A gimbal arm has a cable channel, 8.4 mm wide, milled into its inner face, and it needs a lid so that no wire shows or snags. Taking the carried housing's outer cover face as z = 0, the lid's seat is a recess 10.6 mm wide and 0.6 mm deep that ends at z = 47.3 with 4.4 mm corner radii. At z = 14.6 the arm's face turns through a 3.1 mm inside radius toward the housing, and the lid should follow it there. One screw head lies under the lid. It carries no load but must stay on under vibration, and it comes off for service; 1,500 a year.

With no load to carry, the lid can be a strip of 0.5 mm polycarbonate, die-cut flat and bent warm. A sheet part needs only a cutting rule and a forming block, and PC takes the tight bend without cracking.

At 0.5 mm it lies 0.1 mm below the arm's face, so no edge stands up to catch. It is 10.4 mm wide, 0.1 mm clear on each side, and rests on about 1 mm of ledge along both sides of the channel, where adhesive holds it. It can be peeled off to reach the screw.

The straight part runs from z = 14.6 to 47.2, with 4.3 mm corners to match the recess. The other end turns through 88° at a 3.2 mm radius and stops 0.1 mm short of the housing, so it closes the corner without being pinched.

CAD program (FreeCAD, mm):

```python
"""Roll inlay."""

import math
import FreeCAD as App
import Part
from FreeCAD import Vector

TILT_BACK = 44.6  # roll axis to the tilt cover's face
NECK_END = 28.2
HOUSING_FACE = 11.5
INLAY_HALF, INLAY_DEPTH, INLAY_T, INLAY_PLAY = 5.3, 0.6, 0.5, 0.1  # channel covers
ROLL_ARM_IN = 31.3
ROLL_ARM_BEND = ROLL_ARM_IN - NECK_END
ROLL_ARM_BEND_Z = HOUSING_FACE + ROLL_ARM_BEND
ROLL_INLAY_END, ROLL_INLAY_CORNER = TILT_BACK + 2.7, 4.4


def inlay_turn(inner, bend):
    """The angle through which an inlay follows the arm's inside corner; it stops just short of the housing."""
    return math.degrees(math.acos((NECK_END + INLAY_PLAY - inner + bend) / (bend + INLAY_DEPTH - INLAY_T)))


def make_inlay(inner, bend, bend_z, end, corner):
    """A matt strip that closes an arm's channel."""
    face, half = inner + INLAY_DEPTH - INLAY_T, INLAY_HALF - INLAY_PLAY
    top = end - INLAY_PLAY
    turn = math.radians(inlay_turn(inner, bend))
    r_in = face - inner + bend
    r_out = r_in + INLAY_T

    def on_bend(radius, angle):
        """A point of the side profile, turned about the bend's axis."""
        return Vector(inner - bend + radius * math.cos(angle), -half, bend_z - radius * math.sin(angle))

    top_out = Vector(face + INLAY_T, -half, top)
    top_in = Vector(face, -half, top)
    profile = Part.Wire([
        Part.LineSegment(top_out, on_bend(r_out, 0)).toShape(),
        Part.Arc(on_bend(r_out, 0), on_bend(r_out, turn / 2), on_bend(r_out, turn)).toShape(),
        Part.LineSegment(on_bend(r_out, turn), on_bend(r_in, turn)).toShape(),
        Part.Arc(on_bend(r_in, turn), on_bend(r_in, turn / 2), on_bend(r_in, 0)).toShape(),
        Part.LineSegment(on_bend(r_in, 0), top_in).toShape(),
        Part.LineSegment(top_in, top_out).toShape(),
    ])
    inlay = Part.Face(profile).extrude(Vector(0, 2 * half, 0))
    corners = [
        e for e in inlay.Edges
        if e.CenterOfMass.z > top - 0.001 and abs(e.CenterOfMass.y) > half - 0.001
    ]
    return inlay.makeFillet(corner - INLAY_PLAY, corners)


ROLL_INLAY = (ROLL_ARM_IN, ROLL_ARM_BEND, ROLL_ARM_BEND_Z, ROLL_INLAY_END, ROLL_INLAY_CORNER)

result = make_inlay(*ROLL_INLAY)
Part.show(result)
```
